This is the part that melts in a 36 kV, 20 A current-limiting fuse link. Two work in parallel, half a turn apart, on one ceramic core packed in quartz sand.

- Breaks 100 A to 31.5 kA. The arcs along it must together exceed the supply's peak of 51 kV.
- The pair loses less than 95 W at 20 A, at an estimated average of 115 °C.
- Core: six lengthwise ribs, 28 mm over their tips, each tip rounded to 2 mm radius, on an 18 mm hub.
- Copper caps, 28 mm across, cover both core ends. Measured from one cap's outer face, they span 0 to 10 mm and 496.8 to 506.8 mm. The element connects to both.
- The surrounding tube has a 41 mm bore.
- Sand must reach both faces wherever an arc starts.
- Life is twenty years; 40,000 are needed a year.

A straight ribbon would have under half a metre between the caps. Wound at a pitch of 20 mm, it gets about 2.1 m, in 145 straight spans from rib to rib.

Each span has one 1.2 mm hole at its middle, where the ribbon is narrowest and melts first. That makes 145 arcs in series, each needing 51,000 / 145 = 352 V. On a core of nominal size the hole lies 3.4 mm above the hub, so sand touches both faces there; a core fired off size puts some holes on ribs. One that is 1% oversize takes 0.14 mm more ribbon per span, so evenly punched holes, 5.6 mm clear of the ribs at first, reach them after some 40 spans, and sand no longer touches both faces. The holes are therefore punched on the winding machine, one for each sixth of a turn of the core and at most 150 mm ahead of it, so that their pitch follows the size of each core. Over those 150 mm, 1% shifts a hole by 1.5 mm, which leaves it 5.6 - 1.5 = 4.1 mm clear of the ribs. The model shows the holes where they fall on a core of nominal size. Of each 14.5 mm span, 12.3 mm is clear of the ribs.

The section is 2.4 × 0.05 mm. With its holes, the pair has an estimated 0.156 ohm cold, so it loses 0.156 × 1.35 × 20² = 84 W warm. A 2.0 mm ribbon would lose at least 84 × 2.4 / 2.0 = 101 W, over the limit.

Fine silver conducts well and does not oxidise away at this heat, which matters in so thin a strip. The ribbon is perforated flat, then wound taut. A third of a turn at each end leads on to the cap, where it is welded.

The model, in FreeCAD:

```python
"""Fuse element. Perforated silver ribbon, wound taut: round on the core caps and the tips of the ribs, straight between the ribs.

Z runs along the core's axis. z = 0 is at mid-width of the ribbon's first end, 5.07 mm inward from the first cap's outer face."""

from math import pi, sin
import FreeCAD as App
import Part
from FreeCAD import Vector

CORE_D = 28
RIBS = 6
RIB_W = 4
RIBBON_W = 2.4
RIBBON_T = 0.05
RIBBON_PITCH, SPANS, CAP_SPANS = 20, 145, 2  # straight spans from rib to rib, and round ones on each core cap
RIBBON_HOLE_D = 1.2  # in the middle of each straight span, where an arc starts; punched in step with the core as it is wound
TIP_AT, SPAN_ANGLE, SPAN_RISE = (CORE_D - RIB_W) / 2, 360 / RIBS, RIBBON_PITCH / RIBS
CHORD, TIP_ARC = 2 * TIP_AT * sin(pi / RIBS), pi * (RIB_W + RIBBON_T) / RIBS
TIP_RISE = SPAN_RISE * TIP_ARC / (CHORD + TIP_ARC)


def section(radius):
    """Outline of the ribbon's cross-section, lying on a cylinder at its +X side."""
    x0, x1, z = radius, radius + RIBBON_T, RIBBON_W / 2
    return Part.makePolygon([Vector(x0, 0, -z), Vector(x1, 0, -z), Vector(x1, 0, z), Vector(x0, 0, z), Vector(x0, 0, -z)])


def wrap(radius, angle, rise):
    """Ribbon that climbs round a cylinder, from its +X side."""
    helix = Part.makeHelix(rise * 360 / angle, rise, radius)
    return Part.Wire(helix.Edges).makePipeShell([section(radius)], True, True)


def turned(position, angle):
    """Placement at a position, turned about Z."""
    return App.Placement(position, App.Rotation(Vector(0, 0, 1), angle))


half_tip = wrap(RIB_W / 2, SPAN_ANGLE / 2, TIP_RISE / 2)
on_cap = wrap(CORE_D / 2, CAP_SPANS * SPAN_ANGLE, CAP_SPANS * SPAN_RISE)
off_tip = turned(Vector(TIP_AT, 0, TIP_RISE / 2), SPAN_ANGLE / 2)
chord = Vector(0, CHORD, SPAN_RISE - TIP_RISE)

straight = Part.Face(section(RIB_W / 2)).extrude(chord)
hole = Part.makeCylinder(RIBBON_HOLE_D / 2, 2 * RIB_W, Vector(-RIB_W, CHORD / 2, chord.z / 2), Vector(1, 0, 0))
straight = straight.cut(hole)

span = straight.transformed(off_tip.toMatrix()).multiFuse([
    half_tip.translated(Vector(TIP_AT, 0, 0)),
    half_tip.transformed((off_tip * App.Placement(chord, App.Rotation())).toMatrix()),
])

ribs = [turned(Vector(0, 0, k * SPAN_RISE), k * SPAN_ANGLE) for k in range(CAP_SPANS + SPANS + 1)]
pieces = [span.transformed(rib.toMatrix()) for rib in ribs[CAP_SPANS:-1]]
pieces += [on_cap.transformed(rib.toMatrix()) for rib in (ribs[0], ribs[-1])]

result = pieces[0].multiFuse(pieces[1:])
Part.show(result)
```
